Two ropes, hanging 104 mm apart, carry a manipulator's vacuum head between them, and a small beam has to share the load evenly. Each rope ends in an M8 eye bolt with 40 mm of thread, which enters the beam from above and takes a lock nut below. The head hangs from an upright 19 mm pin midway, with a 10 mm cross hole on the beam's centre. The ropes may differ by 12 mm in length. If one breaks, the beam must come to rest and hold the full 526 N on the other. A hose coil surrounds it and leaves 110 mm of radius free. Sixty a year are needed.

The beam must tilt freely for uneven ropes, yet not tip over when one is lost. One bore does both: the pin passes through a 23 mm hole, and in 25 mm of height its 19 mm shank meets the edges at 8.5°. By then the rope ends differ by 104 x sin 8.5° = 15 mm, more than the 12 asked for.

With one rope gone, 526 N at 52 mm bend the middle with 27 N m. Beside the bore 12 mm of the 35 mm width remain, less the 10 mm cross hole, which gives 1,170 mm³ and 23 MPa. Mild steel will do.

Bright flat bar, 35 x 25 mm, already has its finished faces, so it is sawn to 130 mm and drilled; the cross hole is reamed for its pin. The 25 mm height also leaves 15 mm of each eye bolt for its lock nut.

The part in build123d (millimetres):

```python
"""Rocker."""

from build123d import *

DOWN = (0, 0, -1)
OUT = (1, 0, 0)
CLEAR = {4: 4.5, 5: 5.5, 6: 6.6, 8: 9, 10: 11, 12: 13.5, 16: 17.5}
ROPE_Y = 52
ROCKER_L = 130
ROCKER_W = 35
ROCKER_H = 25
ROCKER_BORE = 23


def rod(d, at, way, length, mode=Mode.ADD):
    with Locations(Plane(at, z_dir=way)):
        Cylinder(d / 2, length, align=(Align.CENTER, Align.CENTER, Align.MIN), mode=mode)


def hole(d, at, way, depth):
    rod(d, at, way, depth, Mode.SUBTRACT)


def holes(d, points, top, depth=None):
    for x, y in points:
        hole(d, (x, y, top), DOWN, depth or top)


with BuildPart() as rocker:  # it tilts until its bore meets the swivel pin, so one rope alone holds the head
    Box(ROCKER_W, ROCKER_L, ROCKER_H)
    holes(ROCKER_BORE, [(0, 0)], ROCKER_H / 2, ROCKER_H)
    holes(CLEAR[8], [(0, -ROPE_Y), (0, ROPE_Y)], ROCKER_H / 2, ROCKER_H)
    hole(10, (-ROCKER_W / 2, 0, 0), OUT, ROCKER_W)

result = rocker.part
```
